Inside the left of an incubator's rear tower, a liner holds the lower ball of the hood's gas spring and one end of its hinge bar. Heights are from the bench, depths from the hinge axis and widths from the machine's middle: the ball, on an M6 stud, is centred 150 mm high, 204.5 mm out and 10.8 mm ahead, near the tower's front edge; the bar's M4 screw is 183 mm out and 3 mm back, through a shelf 407.5 mm high underneath; the chamber wall's back is 47.5 mm behind, with M4 screws 203 mm out, 155 and 374 mm high; the case side's inner face is 228.5 mm out, with M4 screws 33 mm back at 307 mm high and 17 mm back at 146 mm high; the tray's upstand is 221 mm out and its rim 103.5 mm high. Pulling the open hood with 100 N puts about 370 N on the ball and 400 N on the bar's end, at 80 °C; 1,500 a year.

Spring and hinge bar load each other through the hood, so I join them in one piece of steel and the thin case side does not have to carry that force. The liner is 3 mm S355, laser-cut, bent on the brake and powder-coated.

At the top a flange turns inward and ends in a 25 mm wide tab under the hinge bar. If all 400 N acts at the screw, 30.5 mm from the fold, the 30 mm wide root sees 400 × 30.5 × 6 / (30 × 3²) = 271 MPa. S355 bears that. Twisting adds to it, as the bar lies ahead of the root, so the tab is to be load-tested.

The rear edge has a 24 mm flange behind the chamber wall, with nuts for its screws. Two holes take press-in standoffs that hold the liner 9 mm off the case side. This places it 1.5 mm inside the upstand.

The part in FreeCAD (millimetres):

```python
"""Left liner, drawn in its place: x runs right from the machine's middle, z up from the bench,
and y back from a line 490 mm ahead of the hinge axis."""

import FreeCAD as App
import Part
from FreeCAD import Vector
from math import radians, sin, tan

UP, DOWN, REAR, LEFT, RIGHT = Vector(0, 0, 1), Vector(0, 0, -1), Vector(0, 1, 0), Vector(-1, 0, 0), Vector(1, 0, 0)
CLINCH = {3: (4.2, 6.3, 1.5), 4: (5.4, 7.9, 2), 5: (6.4, 8.7, 2), 6: (8.7, 11, 4)}  # self-clinching nuts: shank, body, height
SHEET, PLATE = 1.5, 3
HALF, SILL = 230, 102
CREST_Y, CREST_Z, LEAN = 507, 429, 7.5
RIM = SILL + SHEET  # the tray's rim, on which the seals stand
WALL_Y = 536
WALL_LOW = RIM + 1
LINER_X = 216.5
WALL_BACK = WALL_Y + SHEET
PIVOT_Y = 490
BAR_HALF = 201
BAR_HIGH = 21
BAR_TOP = 430
BAR_SCREW_X = 183
ARM_INSET = 17
BALL_Z = (150, 347)


def tower_y(z):
    return CREST_Y - (CREST_Z - z) * tan(radians(LEAN))


LINER_SCREWS = [Vector(-HALF, y, z) for y, z in ((523, 307), (507, 146))]
WALL_SCREWS = [Vector(-203, WALL_Y, z) for z in (155, 374)]
BAR_SCREWS = [Vector(-BAR_SCREW_X, PIVOT_Y + 3, BAR_TOP)]  # clear of the pins
LOW_STUDS = [Vector(-LINER_X, tower_y(BALL_Z[1]) - ARM_INSET, BALL_Z[0])]


def holes(places, way, d, depth):
    """Holes from each place along way."""
    return [Part.makeCylinder(d / 2, depth, place, way) for place in places]


def plate(outline, way, t):
    return Part.Face(Part.makePolygon(outline + outline[:1])).extrude(way * t)


def flange(corner, out, along, t, leg):
    """A bend with an inside radius of t and the flat beyond it, folded to the right from a sheet that runs
    along out. The leg is measured from the sharp corner of the outer faces."""
    def point(x, y):
        return corner + RIGHT * x - out * y

    def bend(r):
        near, far = 2 * t - r, 2 * t - r * sin(radians(45))
        return Part.Arc(point(near, 2 * t), point(far, far), point(2 * t, near)).toShape()

    flat = Part.makePolygon([point(2 * t, 0), point(leg, 0), point(leg, t), point(2 * t, t)])
    root = Part.makeLine(point(t, 2 * t), point(0, 2 * t))
    profile = Part.Wire([bend(2 * t)] + flat.Edges + [bend(t), root])
    return Part.Face(profile).extrude(along)


def make_left_liner():
    """It carries both ends of a gas spring's push: the lower ball, and on a tab the hinge bar."""
    outside, back, top = -LINER_X - PLATE, WALL_BACK + PLATE, BAR_TOP - BAR_HIGH - SHEET
    front, rear, neck, nose, tip = tower_y(top), back - 2 * PLATE, BAR_HALF + 5, PIVOT_Y - 6, BAR_SCREW_X - 9
    shoulder = top - 2 * PLATE
    side = [(tower_y(WALL_LOW), WALL_LOW), (rear, WALL_LOW), (rear, shoulder), (front, shoulder), (front, top - 4 * PLATE)]
    tab = [(neck, rear), (neck - 10, rear), (tip, front), (tip, nose), (BAR_HALF - 2, nose), (BAR_HALF - 2, front - 7), (neck, front)]

    liner = plate([Vector(outside, y, z) for y, z in side], RIGHT, PLATE)
    liner = liner.multiFuse([
        flange(Vector(outside, back, WALL_LOW), REAR, UP * (shoulder - WALL_LOW), PLATE, 24),
        flange(Vector(outside, front, top), UP, REAR * (rear - front), PLATE, LINER_X + PLATE - neck),
        plate([Vector(-x, y, top) for x, y in tab], DOWN, PLATE),
    ]).removeSplitter()

    drills = holes(LINER_SCREWS, RIGHT, 7.1, 15)
    drills += holes(WALL_SCREWS, REAR, CLINCH[4][0], SHEET + PLATE)
    drills += holes(BAR_SCREWS, DOWN, CLINCH[4][0], BAR_HIGH + SHEET + PLATE)
    drills += holes(LOW_STUDS, LEFT, CLINCH[6][0], PLATE)
    for drill in drills:
        liner = liner.cut(drill)
    return liner.removeSplitter()


result = make_left_liner()
Part.show(result)
```
